Bare fingers must be able to clamp either of two sliding bodies on a caliper's beam. Each body needs one of these screws, so 4,000 are made a year.

Heights are measured from the upper face of a thin bronze strip that lies on the beam:

- The body's top wall is tapped M4 right through. Its underside is at 0.05 mm in one body and 0.3 mm in the other; its top is at 6.7 mm in both.
- The screw presses on the strip, which must not be cut or dented by a sharp point.
- It must always reach the strip before anything meets the top wall, also after some wear.
- Finger torque is 0.1 N m and must produce at least 100 N of pressure.
- Hands may be oily, and coolant reaches the thread.

This is a plain turned part, so I take stainless 303, which machines freely and stands coolant. It is threaded, knurled and parted off from bar.

With M4, 0.1 N m gives about 0.1 / (0.2 × 0.004) = 125 N. The tip is flat, with a 0.5 mm chamfer that leaves a 3 mm face on the strip.

From tip to neck the screw measures 7.2 mm. The top wall ends at 6.7 mm, so the 4.5 mm neck stays 0.5 mm clear and the tip always bears first; that gap is also the reserve for wear. A relief of 3 mm diameter and 1.5 mm length below the neck lets the threading tool run out.

The head is 8.5 mm across and 4.2 mm high, knurled for oily fingers. At that diameter 0.1 N m needs about 12 N from finger and thumb. Its rims are chamfered 0.8 mm, and the 1 mm neck holds it 1.5 mm above the body.

The model, in FreeCAD:

```python
"""Lock screw. Tip at z = 0."""

import FreeCAD as App
import Part
from FreeCAD import Vector

BEAM_W = 22
TOP_Y = 29
GIB_T = 0.3
TIP_Y = BEAM_W + GIB_T
LOCK_D = 4
HEAD_D = 8.5
HEAD_H = 4.2
HEAD_CHAMFER = 0.8
NECK_D, NECK_H, NECK_GAP = 4.5, 1, 0.5
UNDERCUT_D, UNDERCUT_L, TIP_CHAMFER = 3, 1.5, 0.5
SHANK_L = TOP_Y + NECK_GAP - TIP_Y

shank = Part.makeCylinder(LOCK_D / 2, SHANK_L - UNDERCUT_L)
tip_edges = [e for e in shank.Edges if e.CenterOfMass.z < 0.01]
shank = shank.makeChamfer(TIP_CHAMFER, tip_edges)

undercut = Part.makeCylinder(UNDERCUT_D / 2, UNDERCUT_L, Vector(0, 0, SHANK_L - UNDERCUT_L))
neck = Part.makeCylinder(NECK_D / 2, NECK_H, Vector(0, 0, SHANK_L))

# knurled on the lathe and drawn plain
head = Part.makeCylinder(HEAD_D / 2, HEAD_H, Vector(0, 0, SHANK_L + NECK_H))
rims = [e for e in head.Edges if isinstance(e.Curve, Part.Circle)]
head = head.makeChamfer(HEAD_CHAMFER, rims)

result = shank.multiFuse([undercut, neck, head])
Part.show(result)
```
